Two identical supports hold the front of a weeding unit above a mower's floating cover. Design that support. The datum is the screw hole in the pad on which it stands.
- The pad takes one 3.5 mm thread-forming screw. It runs from 11 mm ahead of the hole to 5 mm behind, between cheeks 10.6 mm apart and 2 mm high.
- The unit's tab has an upright front face 15 mm ahead of the hole, with a tapped M3 hole 49 mm up.
- Between them the support passes a 14 mm hole in the cover, centred 16.5 mm ahead. The cover shifts when the mower bumps into something and must not touch at rest.
- A hard push on the unit presses each support down with 160 N.
- Outdoors, 100 a year.

A single L does the job: a foot on the pad and a leg up to the tab. It is laser cut from 3 mm stainless 304 and bent once, with an inside radius of 3 mm.

The width is 10 mm. That fits between the cheeks, which keep the strip from turning on its one screw. In the cover's hole it leaves about 1.8 mm at the corners for the body to float.

The foot is 23 mm long with a 4 mm hole. The leg is 54 mm tall, rounded at the top, with a 3.4 mm hole at 49 mm. Its back lies flat on the tab.

The leg stands 5.5 mm ahead of the pad's edge, so 160 N bends the foot with 0.88 N m. Over a section modulus of 10 × 3² / 6 = 15 mm³ that is 59 MPa, under a third of the yield strength.

The model, in CadQuery:

```python
"""Strip. x runs to the rear and z up from the pad's face; the origin lies under the leg's front face, 18 mm ahead of the pad's screw hole."""

import cadquery as cq

FRAME_T = 3
FRAME_R = 3
DECK_Z = 215
STAY_LENGTH = 60
PAD_Z = DECK_Z - STAY_LENGTH
STRIP_W = 10
STRIP_FOOT = 23
STRIP_BOLT_Z = 204
CLEAR = {2.2: 2.6, 2.5: 2.9, 2.9: 3.4, 3: 3.4, 3.5: 4, 4: 4.5, 4.2: 4.8, 5: 5.5}

height = STRIP_BOLT_Z + STRIP_W / 2 - PAD_Z
bolt_z = height - STRIP_W / 2

# the bent strip, r being the inside radius
strip = (
    cq.Workplane("XZ")
    .polyline([
        (0, height),
        (0, 0),
        (STRIP_FOOT, 0),
        (STRIP_FOOT, FRAME_T),
        (FRAME_T, FRAME_T),
        (FRAME_T, height),
    ])
    .close()
    .extrude(STRIP_W / 2, both=True)
    .edges(cq.selectors.NearestToPointSelector((0, 0, 0)))
    .fillet(FRAME_R + FRAME_T)
    .edges(cq.selectors.NearestToPointSelector((FRAME_T, 0, FRAME_T)))
    .fillet(FRAME_R)
)

# the leg's rounded end
outline = (
    cq.Workplane("YZ")
    .moveTo(-STRIP_W / 2, 0)
    .lineTo(-STRIP_W / 2, bolt_z)
    .threePointArc((0, height), (STRIP_W / 2, bolt_z))
    .lineTo(STRIP_W / 2, 0)
    .close()
    .extrude(STRIP_FOOT)
)
strip = strip.intersect(outline)

# the bolt hole in the leg and the screw hole in the foot
strip = strip.cut(
    cq.Workplane("YZ").center(0, bolt_z).circle(CLEAR[3] / 2).extrude(FRAME_T)
).cut(
    cq.Workplane("XY").center(STRIP_FOOT - 5, 0).circle(CLEAR[3.5] / 2).extrude(FRAME_T)
)

result = strip
```
